Design the rear cover of a joint motor; it protects the driver board and cools its transistors. Sizes in mm, z along the axis, y toward the supply socket.
- It stands on a plate at z 28, round a lip 62.7 across and 1.2 high.
- Four M2 pan screws, heads 4 × 1.6, at radius 26, 45° and on, into posts ending at z 36.
- Board: 60 across, z 36 to 37.6, with a notch 6.2 wide, open to its edge, round each of these four screws; tallest part reaches z 40.5 near (5, -25).
- Three transistor pairs, tops at z 38.6, at (-18.5, -1.3), (-9.5, 9) and (8.5, -12.5), turned -90°, 180° and 0°. Each has a soft pad 11.6 × 6 × 1.5, to be squeezed by 0.3. Their resistance alone costs about 3 W at peak.
- Socket: 14.4 wide, from x -6.9 to 7.5, z 30.6 to 36, mouth at y 34.7.
- Motor leads rise at y down to -33.2, within x ±5.6, then turn inward.
Stay below z 51. Make 20,000 yearly; the tool has no slides.

The cover is also a heat sink, which rules out plastic. Die-cast A380 with 1.2 mm walls gives the drum, lands and screw bosses in one shot, ready for tumbling and paint.

Three lands come down to z 39.8. That is 1.2 mm above the transistors, so each 1.5 mm pad is squeezed by 0.3 mm. They are 0.6 mm longer and wider than the pads.

The drum is 65.5 mm across and ends at z 42, which leaves room over the tallest part. A hood 14.2 mm wide reaches out to y -34.9, over the rising leads. The socket's window, 15.4 mm wide, is open at the lower edge. The four screw pockets, 2 mm deep, are open to the rim and the top. Both therefore leave a straight-opening tool, with 1.5° of draft outside and 3° inside. Bosses under the pockets stand on the posts at z 36, so the screws clamp metal on metal and not the board.

The part in CadQuery (millimetres):

```python
"""Cover."""

import math
import cadquery as cq

HOUSING_L = 25.5
PLATE_T = 2.5
PLATE_TOP = HOUSING_L + PLATE_T
EDGE = 0.3
ROOT_R = 0.5
BOSS_DRAFT = 3
COVER_D, COVER_TOP, COVER_EDGE_R, COVER_DRAFT = 65.5, 42, 1.2, 1.5
COVER_WALL, COVER_CORE_DRAFT = 1.2, 3
DISH_D, DISH_STEP, DISH_DEPTH = 40, 0.25, 0.8
COVER_SCREW_R, COVER_SCREWS, COVER_SCREW_START = 26, 4, 45
POCKET_W, POCKET_DEPTH, POCKET_DRAFT = 4.7, 2, 4
COVER_HOLE_D, COVER_BOSS_D = 2.5, 4.6
HOOD_W, HOOD_REACH, HOOD_TOP = 14.2, 34.9, 38
WINDOW_W = 15.4
BOARD_T = 1.6
BOARD_Z = 36
BOARD_TOP = BOARD_Z + BOARD_T
FET_SIZE = (5.15, 5.9, 1)
HALF_BRIDGES = [((-18.5, -1.3), -90), ((-9.5, 9), 180), ((8.5, -12.5), 0)]  # place and turn of the three transistor pairs
PAD_SIZE, PAD_SQUEEZE = (11.6, 6, 1.5), 0.3
LAND_Z = BOARD_TOP + FET_SIZE[2] + PAD_SIZE[2] - PAD_SQUEEZE


def tan(degrees):
    return math.tan(math.radians(degrees))


def polar(r, degrees):
    return r * math.cos(math.radians(degrees)), r * math.sin(math.radians(degrees))


COVER_ANGLES = [COVER_SCREW_START + k * 360 / COVER_SCREWS for k in range(COVER_SCREWS)]
COVER_POSTS = [polar(COVER_SCREW_R, angle) for angle in COVER_ANGLES]


def cast_boss(d, root, end, draft):
    """A boss, d across at its end, with draft and a radius at its root."""
    foot, inside = (d / 2 + abs(end - root) * tan(draft), root), root - math.copysign(0.2, end - root)
    return (
        cq.Workplane("XZ")
        .polyline([(0, end), (d / 2, end), foot, (foot[0] + 0.6, root), (foot[0] + 0.6, inside), (0, inside)])
        .close()
        .revolve(360, (0, 0, 0), (0, 1, 0))
        .edges(cq.selectors.RadiusNthSelector(-2))
        .fillet(ROOT_R)
    )


def cover_body(wall, draft):
    """The cover's outside (wall = 0), or the room in it: drum, dish, hood and four screw pockets."""
    r, top, dish = COVER_D / 2 - wall, COVER_TOP - wall, DISH_D / 2
    corner = (r - (top - PLATE_TOP) * tan(draft), top)
    low, run, rise = top - DISH_DEPTH, dish - DISH_STEP, DISH_DEPTH - DISH_STEP
    dish_r, half = (run**2 + rise**2) / (2 * rise), math.atan2(rise, run)
    dish_middle = (dish_r * math.sin(half), low + dish_r * (1 - math.cos(half)))
    body = (
        cq.Workplane("XZ")
        .polyline([(0, low), (0, PLATE_TOP), (r, PLATE_TOP), corner, (dish, top), (run, top - DISH_STEP)])
        .threePointArc(dish_middle, (0, low))
        .close()
        .revolve(360, (0, 0, 0), (0, 1, 0))
        .faces(">Z")
        .edges(cq.selectors.RadiusNthSelector(-1))  # the drum's top corner
        .fillet(COVER_EDGE_R - wall / 3)
    )
    hood = (
        cq.Workplane("XY", origin=(0, wall - HOOD_REACH + 5, PLATE_TOP))
        .placeSketch(cq.Sketch().rect(HOOD_W - 2 * wall, 10).vertices().fillet(1))
        .extrude(HOOD_TOP - wall - PLATE_TOP, taper=draft)
        .faces(">Z")
        .edges()
        .fillet(ROOT_R)
    )
    # the seam between hood and drum
    seam = cq.selectors.BoxSelector(
        (-HOOD_W, -r - 0.5, PLATE_TOP - 1), (HOOD_W, -r + 3, HOOD_TOP + 1), boundingbox=True
    )
    body = body.union(hood).edges(seam).fillet(ROOT_R)
    width = POCKET_W + 2 * wall
    pocket = (
        cq.Workplane("XY", origin=(COVER_SCREW_R + 5, 0, top - POCKET_DEPTH))
        .slot2D(10 + width, width)
        .extrude(POCKET_DEPTH + 1, taper=-POCKET_DRAFT)
        .faces("<Z")
        .edges()
        .fillet(EDGE)
    )
    for angle in COVER_ANGLES:
        body = body.cut(pocket.rotate((0, 0, 0), (0, 0, 1), angle))
    return body


under_pocket = COVER_TOP - POCKET_DEPTH - COVER_WALL
cover = cover_body(0, COVER_DRAFT).cut(cover_body(COVER_WALL, COVER_CORE_DRAFT))

# screw bosses
boss = cast_boss(COVER_BOSS_D, under_pocket, BOARD_Z, BOSS_DRAFT)
for x, y in COVER_POSTS:
    cover = cover.union(boss.translate((x, y, 0)))
hole_depth = COVER_TOP - POCKET_DEPTH - BOARD_Z
holes = (
    cq.Workplane("XY", origin=(0, 0, BOARD_Z))
    .pushPoints(COVER_POSTS)
    .circle(COVER_HOLE_D / 2 + hole_depth * tan(COVER_DRAFT))
    .extrude(hole_depth, taper=COVER_DRAFT)
)
cover = cover.cut(holes)

# lands for the thermal pads
land = (
    cq.Workplane("XY", origin=(0, 0, LAND_Z))
    .placeSketch(cq.Sketch().rect(PAD_SIZE[0] + 0.6, PAD_SIZE[1] + 0.6).vertices().fillet(1))
    .extrude(COVER_TOP - COVER_WALL + 0.2 - LAND_Z, taper=-2 * POCKET_DRAFT)
)
for (x, y), turn in HALF_BRIDGES:
    cover = cover.union(land.rotate((0, 0, 0), (0, 0, 1), turn).translate((x, y, 0)))

# window for the supply socket
window_h = BOARD_Z + 0.2 - PLATE_TOP
spread = 2 * window_h * tan(COVER_CORE_DRAFT)
window = (
    cq.Workplane("XY", origin=(0, COVER_D / 2, PLATE_TOP))
    .rect(WINDOW_W + spread, 8 + spread)
    .extrude(window_h, taper=COVER_CORE_DRAFT)
)
cover = cover.cut(window)

result = cover
```
